- Job: carries one end of a fixed, non-turning axle below a cart's frame.
- Datum: the axle's centre, on the leg's inner face.
- The axle is a 26 mm round bar that passes through and runs on to a second support, where an equal load acts. It can be joined on the inner side only.
- Above it runs a square frame tube, 50 x 50 mm, parallel to the axle and centred over it. Its underside is 133.5 mm up.
- A 5 mm rib, welded to the same tube, backs the inner face for 110 mm downward.
- The wheel's load, 3.2 kN upward, acts 53 mm outboard of the datum. The turning wheel hub begins 12 mm outboard.
- Humid, with fertiliser splashes.
- Yearly need: 800.

With only 12 mm between the datum and a turning hub, the leg should be flat. A 5 mm S355 plate leaves 7 mm free, and laser cutting gives its whole shape without a bend.

The plate widens from 44 mm at the foot to 110 mm under the tube. Beside the axle's eye, 27.8 x 5 mm of steel remains, so 3.2 kN gives only 23 MPa. The 53 mm overhang bends mainly the bar, which carries it across to the second support. The wide top gives each ear a root almost 30 mm wide; the welds themselves span only the tube's 50 mm.

Two ears rise 36 mm on either side of the tube, in a notch of 50.4 mm. They place the leg along the cart without measuring, and add upright seams to the one below the tube. The eye is 26.3 mm, so the bar slides through both legs before it is welded. The two wide corners are rounded to 8 mm.

CAD program (FreeCAD, mm):

```python
"""Idler leg. Its eye takes the axle, and its ears straddle the bearer, the square frame tube. Drawn flat from the datum: y points up, and z outboard."""

import FreeCAD as App
import Part
from FreeCAD import Vector

DECK_Z = 300
DECK_T = 1.5
AXLE_Z = 115
BEARER_W = 50
FRAME_TOP = DECK_Z - DECK_T
BEARER_Z = FRAME_TOP - BEARER_W
PLATE_T = 5
LEG_TOP = 55
LEG_FOOT = 22
LEG_DROP = 24
LEG_EAR = 36
LEG_EYE = 26.3
LEG_H, LEG_NOTCH, LEG_ROUND = BEARER_Z - AXLE_Z, BEARER_W + 0.4, 8
LEG_HALF = [(LEG_FOOT, -LEG_DROP), (LEG_TOP, LEG_H), (LEG_TOP - 18, LEG_H + LEG_EAR), (LEG_NOTCH / 2, LEG_H + LEG_EAR), (LEG_NOTCH / 2, LEG_H)]
LEG_OUTLINE = LEG_HALF + [(-x, y) for x, y in LEG_HALF[::-1]]

flat = Part.Face(Part.makePolygon([Vector(x, y, 0) for x, y in LEG_OUTLINE + LEG_OUTLINE[:1]]))
leg = flat.extrude(Vector(0, 0, PLATE_T))
leg = leg.makeFillet(LEG_ROUND, [e for e in leg.Edges if abs(e.CenterOfMass.x) > LEG_NOTCH])
leg = leg.cut(Part.makeCylinder(LEG_EYE / 2, PLATE_T))

result = leg
Part.show(result)
```
